Two upright aluminium walls, each 10 mm thick, form the middle of a small robot's frame. One part is needed between them, 1,000 times a year.

- It holds the walls' inner faces 188 mm apart, and parallel.
- Each wall has one 6.6 mm hole for it, on a common axis. An M6 x 20 button-head screw comes through from outside.
- It is also the front stop for a 4.2 kg battery, 186 mm wide, that slides in between the walls from behind. The battery's front face may come to rest 7 to 12 mm behind the screw axis.
- Shock from the battery: 100 N at mid-length.
- Indoor and outdoor air; some damp.

A round bar does both jobs: its end faces set the distance, and its side stops the battery whichever way the bar has turned on its screws. I choose 16 mm, which puts the battery 8 mm behind the axis and leaves a broad ring round each M6 thread to square the walls.

Strength doesn't decide the diameter. 100 N at the middle of 188 mm gives 4.7 N m and 12 MPa.

The bar is turned from free-cutting steel, faced to 188 mm, with a 0.5 mm chamfer at both ends. Each end has an M6 thread 14 mm deep; the screw reaches 10 mm into it after passing the wall. Zinc plating is enough against damp.

The part in CadQuery (millimetres):

```python
"""Cross tie. Spaces the frame walls, and is the battery's front stop."""

import math
import cadquery as cq

PITCH = {3: 0.5, 4: 0.7, 5: 0.8, 6: 1, 8: 1.25}
PILLAR_D, THREAD_L, LEAD = 16, 14, 0.5
FRAME_X = 99
FRAME_T = 10
FRAME_IN = FRAME_X - FRAME_T / 2


def tan(degrees):
    return math.tan(math.radians(degrees))


def turned(points):
    return cq.Workplane("XZ").polyline(points).close().revolve(360, (0, 0, 0), (0, 1, 0))


def tapped(d, depth):
    """A blind thread from z = 0 down, with three pitches of tap drill beyond it."""
    core, end = (d - PITCH[d]) / 2, depth + 3 * PITCH[d]
    return turned([(0, 0), (0, -end - core / tan(70)), (core, -end), (core, -depth), (d / 2, -depth), (d / 2, 0)])


d = PILLAR_D
length = 2 * FRAME_IN

thread = tapped(6, THREAD_L)

result = (
    cq.Workplane("XY")
    .circle(d / 2)
    .extrude(length)
    .edges("%CIRCLE")
    .chamfer(LEAD)
    .cut(thread.translate((0, 0, length)))
    .cut(thread.rotate((0, 0, 0), (1, 0, 0), 180))
)
```
